The part is the larger half of a two-step servo gear. Its smaller half, a steel pinion, rests on a fixed seat at z = 0 and has ten teeth of module 0.4, 20° and +0.4 shift; these are turned down to 4.25 mm across from z 0 to 2.3 and full size above. The drive comes from an 11-tooth steel pinion, module 0.3, +0.4 shift, 9 mm away and spanning z −3.75 to −1.6, with 32 N at the teeth. The seat is a post up to 4.8 mm across, standing on a 6.6 mm hood whose top is at z −3.7. Above z −1.55, a neighbouring gear leaves 5.8 mm of radius; at z 2.8 another wheel passes overhead. The case walls are 8 mm from the axis. It turns at 820 rpm in grease and passes on 0.21 N m. We need 30,000 a year.

The teeth must run low, beside the post, yet the torque leaves high, above it. So the wheel is a rim with a tall, hollow hub.

It has 49 teeth with −0.4 shift, a 15.06 mm tip circle and a 1.5 mm face between z −3.4 and −1.9, well inside the driving pinion's length. The flanks carry about 1,330 MPa at stall: 190 × 2.49 × √(32/(1.5 × 3.3) × 60/49). That rules out light metal, so it is 16MnCr5, turned, broached, hobbed and case-hardened.

The hub is 7.4 mm across, inside the 5.8 mm radius left by its neighbour, and ends at z 2.3, 0.5 mm under the wheel above. A cup 5.4 mm across and 3.5 mm deep clears the post by at least 0.3 mm a side and leaves a 1 mm wall. Above the cup, 2.2 mm of broached bore takes the pinion's stub: its teeth carry the torque, and their tips are gripped by 0.01 mm a side.

The model, in CadQuery:

```python
"""Second wheel. Here z = 0 is its underside, which lies at z -3.4 when measured from the pinion's seat."""

import math
import cadquery as cq

LEAD_IN = 0.3
STAGES = {1: (0.3, 9, 46), 2: (0.3, 11, 49), 3: (0.4, 10, 35), 4: (0.5, 10, 33)}
PRESSURE_ANGLE, SHIFT = 20, 0.4  # pinions are shifted out, wheels in
BACKLASH = {0.3: 0.025, 0.4: 0.015, 0.5: 0.02}  # a gear's share, by module, as hobbed: hardening and plating take some of it
TOPPING = 0.1  # modules taken off the pinions' tips, which keeps their land
WHEEL_B = {1: 1, 2: 1.5, 3: 2.2}
HUB_D, HUB_H, CUP_D, CUP_H = 7.4, {1: 1.1, 2: 4.2}, 5.4, {1: 0.7, 2: 3.5}
STUB_D, STUB_PILOT_D, STUB_GRIP, STUB_PLAY = {1: 3.5, 2: 4.25, 3: 5.3}, {1: 2.7, 2: 3.3, 3: 4.1}, 0.01, 0.01
EDGE = 0.1  # chamfer of the small turned pieces


def polar(r, degrees):
    return (r * math.cos(math.radians(degrees)), r * math.sin(math.radians(degrees)))


def half_section(points):
    """A closed (r, z) outline to revolve about z."""
    return cq.Workplane("XZ").polyline(points).close()


def pinion_of(stage):
    return STAGES[stage][0], STAGES[stage][1], SHIFT


def wheel_of(stage):
    return STAGES[stage][0], STAGES[stage][2], -SHIFT


def tip_d(m, teeth, shift):
    return m * (teeth + 2 + 2 * shift - (2 * TOPPING if shift > 0 else 0))


def root_d(m, teeth, shift):
    return m * (teeth - 2.5 + 2 * shift)


def flank_start(m, teeth, shift):
    """Radius at which the involute leaves the rounded root."""
    return max(m * teeth / 2 * math.cos(math.radians(PRESSURE_ANGLE)), root_d(m, teeth, shift) / 2 + 0.15 * m)


def half_tooth(m, teeth, shift, r):
    """Half the angle that an involute tooth takes up at radius r."""
    alpha = math.radians(PRESSURE_ANGLE)
    here = math.acos(min(1, m * teeth / 2 * math.cos(alpha) / r))
    thick = m * (math.pi / 2 + 2 * shift * math.tan(alpha)) - BACKLASH[m]
    return math.degrees(thick / (m * teeth) + math.tan(alpha) - alpha - math.tan(here) + here)


def toothed(m, teeth, shift):
    """Section of a spur gear with a tooth on +x; the tips stand a little proud, since the blank gives them their size."""
    r0, r1, pitch = flank_start(m, teeth, shift), tip_d(m, teeth, shift) / 2 + 0.05 * m, 360 / teeth
    flank = [(r, half_tooth(m, teeth, shift, r)) for r in (r0 + (r1 - r0) * f for f in (0, 0.1, 0.3, 0.6, 1))]
    section = cq.Workplane("XY").moveTo(*polar(r0, -flank[0][1]))
    for k in range(teeth):
        rise = [polar(r, k * pitch - a) for r, a in flank]
        fall = [polar(r, k * pitch + a) for r, a in reversed(flank)]
        section = (
            section.spline(rise[1:], includeCurrent=True)
            .lineTo(*fall[0])
            .spline(fall[1:], includeCurrent=True)
            .threePointArc(
                polar(root_d(m, teeth, shift) / 2, (k + 0.5) * pitch),
                polar(r0, (k + 1) * pitch - flank[0][1]),
            )
        )
    return section.close()


def serration(gear):
    """Corners of the broached bore that grips the stub of that gear's pinion."""
    m, teeth, shift = pinion_of(gear + 1)
    r0, r1, corners = flank_start(m, teeth, shift), STUB_D[gear] / 2 - STUB_GRIP, []
    side = [(r, half_tooth(m, teeth, shift, r) + math.degrees(STUB_PLAY / r)) for r in (r0, (r0 + r1) / 2, r1)]
    for k in range(teeth):
        tooth = [(root_d(m, teeth, shift) / 2 + STUB_PLAY, -180 / teeth), *[(r, -a) for r, a in side], (r1, 0), *side[::-1]]
        corners += [polar(r, a + k * 360 / teeth) for r, a in tooth]
    return corners


def wheel_height(gear):
    return WHEEL_B[gear] + HUB_H.get(gear, 0)


def wheel_outline(gear):
    """Outside of a wheel's blank, (r, z) from below."""
    r, b, top = tip_d(*wheel_of(gear)) / 2, WHEEL_B[gear], wheel_height(gear)
    rim = [(r - EDGE, 0), (r, EDGE), (r, b - EDGE), (r - EDGE, b)]
    return rim + ([(HUB_D / 2, b), (HUB_D / 2, top - LEAD_IN), (HUB_D / 2 - LEAD_IN, top)] if gear in HUB_H else [])


def bored(outline, bore, chamfer=EDGE):
    """Closes an outline round a through bore with chamfered mouths."""
    r, low, high = bore / 2, outline[0][1], outline[-1][1]
    return [*outline, (r + chamfer, high), (r, high - chamfer), (r, low + chamfer), (r + chamfer, low)]


def stub_lead_in(gear):
    """The countersink of a wheel's bore, which reaches past the tips of the serration."""
    return (STUB_D[gear] - STUB_PILOT_D[gear]) / 2 + EDGE


gear = 2

wheel = (
    half_section(bored(wheel_outline(gear), STUB_PILOT_D[gear], stub_lead_in(gear)))
    .revolve(360, (0, 0, 0), (0, 1, 0))
    .intersect(toothed(*wheel_of(gear)).extrude(wheel_height(gear)))
    .cut(cq.Workplane("XY").polyline(serration(gear)).close().extrude(wheel_height(gear)))
)
if gear in CUP_H:
    r, depth = CUP_D / 2, CUP_H[gear]
    cup = half_section([(0, 0), (r + EDGE, 0), (r, EDGE), (r, depth), (0, depth)])
    wheel = wheel.cut(cup.revolve(360, (0, 0, 0), (0, 1, 0)))

result = wheel
```
